This part is the upper deck of a cargo drone's hub. Six arm blocks stand under it with pivots 300 mm from the centre at 0°, 180°, 235° and 305°, and 385 mm at 55° and 125°. Measured inward from each pivot, M4 screws lie at 34 and 74 mm and 4 mm dowels at 52 mm, all 29 mm to either side. An arm pushes its block inward with up to 2.2 kN. The blocks are open on top, 50 mm wide, up to 16.5 mm from the pivot, and must be covered. There each block's outer wall rises 14 mm above its top as a horn, whose foot reaches back beside the opening to about 26 mm from the pivot.

M4 posts stand at (±178, 66), (±140, −70), (±92, 245), (±202, 150), (±105, 68), (0, 252), (0, −52) and (±62, −233). Six side walls, 1 mm thick and at the rear 1.5 mm, run from block to block, on lines between points 76 mm inward of the pivots and 33 mm to the side. Each wall is 2 mm shorter than its line and has two 20 mm tabs, centred 0.3 of its length either side of its middle. On top sit a flight controller (M3 at ±40, ±40), two radios (M3 at ±90, −64 and −120) and two receivers (M4 at ±62, 64). A 130 × 84 mm circuit board below, centred at (0, −152), must lift out. Sixty a year.

The arms' push sets the sheet. Two 4 mm dowels share 2.2 kN, so 2 mm of plate sees 2,200 / (2 × 4 × 2) = 138 MPa in bearing. 7075 takes that with ample margin; a laser cuts the outline.

Screw holes have clearance, so the dowels must locate. One goes in a reamed 4.03 mm hole, the other in a slot 4.03 × 6 mm that points at the first. The dowels' spacing may then scatter, while both still bear along the arm.

Ears reach out over the blocks, and rounded tongues cover their open tops. Between the load paths the plate is cut away in windows with 12 mm corners, which saves mass and lets leads through. The front one is 138 × 92 mm, 4 mm larger all round than the circuit board. The remaining strips are in compression, and the posts hold them against buckling.

The part in build123d (millimetres):

```python
"""Top plate."""

import math
from build123d import *

TOP = (Align.CENTER, Align.CENTER, Align.MAX)
CLEAR = {2.5: 2.9, 3: 3.4, 4: 4.5, 5: 5.5, 6: 6.6}  # ISO 273 clearance holes


def sin(a):
    return math.sin(math.radians(a))


def cos(a):
    return math.cos(math.radians(a))


def polar(angle, r, t=0):
    """The point r along and t to the left of a direction."""
    return (r * cos(angle) - t * sin(angle), r * sin(angle) + t * cos(angle))


def both(points):
    """The points and their mirror images across the centre line."""
    return [(s * x, y) for x, y in points for s in (1, -1)]


PLATE_T = 2
ARM_SPREAD = 55
HINGE_R, REAR_HINGE_R = 300, 385
ARMS = {"right": (0, HINGE_R), "rear right": (ARM_SPREAD, REAR_HINGE_R), "rear left": (180 - ARM_SPREAD, REAR_HINGE_R),
        "left": (180, HINGE_R), "front left": (180 + ARM_SPREAD, HINGE_R), "front right": (360 - ARM_SPREAD, HINGE_R)}
DOWEL_SEAT = 4.03
ROOT_W = 66
ROOT_BACK = -80
ROOT_FACE = -8.5
ROOT_WALL = 8
ROOT_SIDE = 8
ROOT_SCREWS, ROOF_SCREWS = ([(x, y) for x in (outer, -74) for y in (29, -29)] for outer in (-14, -34))  # below, above
ROOT_DOWELS = [(-52, y) for _, y in ROOT_SCREWS[:2]]
ROOT_DRAIN = -24
DOWEL_SLOT = 6  # in each hub plate a block's second dowel lies in a slot that points at the first, so their distance may scatter
RAIL_X, RAIL_SCREW_Y = polar(-ARM_SPREAD, HINGE_R + ROOT_SCREWS[1][0], ROOT_SCREWS[1][1])  # the landing gear's rail under the hub shares a front root block's lower screw; a post stands over it at RAIL_X
WALL_T = 1
REAR_WALL_T = 1.5
WALL_AT = (-76, ROOT_W / 2)
WALL_TAB = 20
ROOF_EAR = -28
NOSE_EDGE = -246
CANOPY_POST = (178, 66)
STANDOFFS = [*both([CANOPY_POST, (RAIL_X, -70), (92, 245), (202, 150), (105, 68)]), (0, 252), (0, -52)]  # close enough that the top plate does not buckle
NOSE_POSTS = both([(62, -233)])
BOARD = (130, 84, 1.6)
BOARD_Y = -152
PILOT_DAMPERS = both([(40, 40), (40, -40)])
RADIO_AT = (90, -92)
RADIO_SCREW = 28
GNSS_AT = (62, 64)
TOP_WINDOWS = [((0, 0), 56, 56), ((0, BOARD_Y), BOARD[0] + 8, BOARD[1] + 8), ((0, 176), 152, 136), ((0, 78), 84, 44),
               *[(p, 104, 108) for p in both([(137, 150)])], *[(p, 124, 76) for p in both([(126, 2)])], *[(p, 40, 56) for p in both([(134, -114)])]]


def bores(plane, spots, d, depth, mode=Mode.SUBTRACT):
    """Round holes (or bosses) that run from a plane against its normal."""
    with Locations(*[plane.location * Pos(*p) for p in spots]):
        Cylinder(d / 2, depth, align=TOP, mode=mode)


def wall_ends(k):
    """The wall between arm k and the next one."""
    (a, r), (b, s) = list(ARMS.values())[k], list(ARMS.values())[(k + 1) % len(ARMS)]
    return polar(a, r + WALL_AT[0], WALL_AT[1]), polar(b, s + WALL_AT[0], -WALL_AT[1])


def wall_frame(k):
    """x along the wall, y into the hub."""
    (ax, ay), (bx, by) = wall_ends(k)
    return Pos((ax + bx) / 2, (ay + by) / 2) * Rot(0, 0, math.degrees(math.atan2(by - ay, bx - ax)))


def wall_t(k):
    """The rear wall carries the battery sockets, and is thicker."""
    return REAR_WALL_T if k == 1 else WALL_T


def wall_length(k):
    return math.dist(*wall_ends(k)) - 2


def wall_tabs(k):
    return both([(wall_length(k) * 0.3, 0)])


ROOT_HOLES, ROOF_HOLES, DOWEL_HOLES, DRAINS = ([polar(a, r + x, y) for a, r in ARMS.values() for x, y in spots] for spots in (ROOT_SCREWS, ROOF_SCREWS, ROOT_DOWELS[:1], [(ROOT_DRAIN, 0)]))
HUB_CORNERS = [p for k in range(len(ARMS)) for p in wall_ends(k)]


def hub_outline(ear_end, holes):
    with BuildSketch() as hub:
        Polygon(*HUB_CORNERS, align=None)
        offset(amount=4.5)
        with Locations((0, NOSE_EDGE)):
            Rectangle(RAIL_X * 2 - 20, 60, align=(Align.CENTER, Align.MIN))
        with Locations(*[Rot(0, 0, a) * Pos(r + ear_end, 0) for a, r in ARMS.values()]):
            RectangleRounded(-ROOT_BACK, ROOT_W + 2, 2, align=(Align.MAX, Align.CENTER))
        for k in range(len(ARMS)):
            with Locations(*[wall_frame(k) * Pos(*tab) for tab in wall_tabs(k)]):
                Rectangle(WALL_TAB + 0.4, wall_t(k) + 0.5, mode=Mode.SUBTRACT)
        with Locations(*holes, *STANDOFFS, *NOSE_POSTS):
            Circle(CLEAR[4] / 2, mode=Mode.SUBTRACT)
    return hub.sketch


RADIO_HOLES = both([(RADIO_AT[0], RADIO_AT[1] + s * RADIO_SCREW) for s in (1, -1)])


def dowel_slots():
    """Their flanks face along the arm, so both dowels of a block take its thrust."""
    with BuildSketch() as slots:
        with Locations(*[Rot(0, 0, a) * Pos(r, 0) * Pos(*ROOT_DOWELS[1]) for a, r in ARMS.values()]):
            SlotOverall(DOWEL_SLOT, DOWEL_SEAT, rotation=90)
    return slots.sketch


reamed = True

top = Plane.XY.offset(PLATE_T)
with BuildPart() as plate:
    extrude(hub_outline(ROOF_EAR, ROOF_HOLES), PLATE_T)
    with BuildSketch():  # tongues close the root blocks up to their horns
        with Locations(*[Rot(0, 0, a) * Pos(r + ROOT_FACE - ROOT_WALL - 0.3, 0) for a, r in ARMS.values()]):
            RectangleRounded(30, ROOT_W - 2 * ROOT_SIDE - 0.6, 8.5, align=(Align.MAX, Align.CENTER))
    extrude(amount=PLATE_T)
    with BuildSketch():
        for middle, width, length in TOP_WINDOWS:
            with Locations(middle):
                RectangleRounded(width, length, 12)
    extrude(amount=PLATE_T, mode=Mode.SUBTRACT)
    bores(top, PILOT_DAMPERS + RADIO_HOLES, CLEAR[3], PLATE_T)
    bores(top, both([GNSS_AT]), CLEAR[4], PLATE_T)
    if reamed:
        bores(top, DOWEL_HOLES, DOWEL_SEAT, PLATE_T)
        extrude(dowel_slots(), PLATE_T, mode=Mode.SUBTRACT)

result = plate.part
```
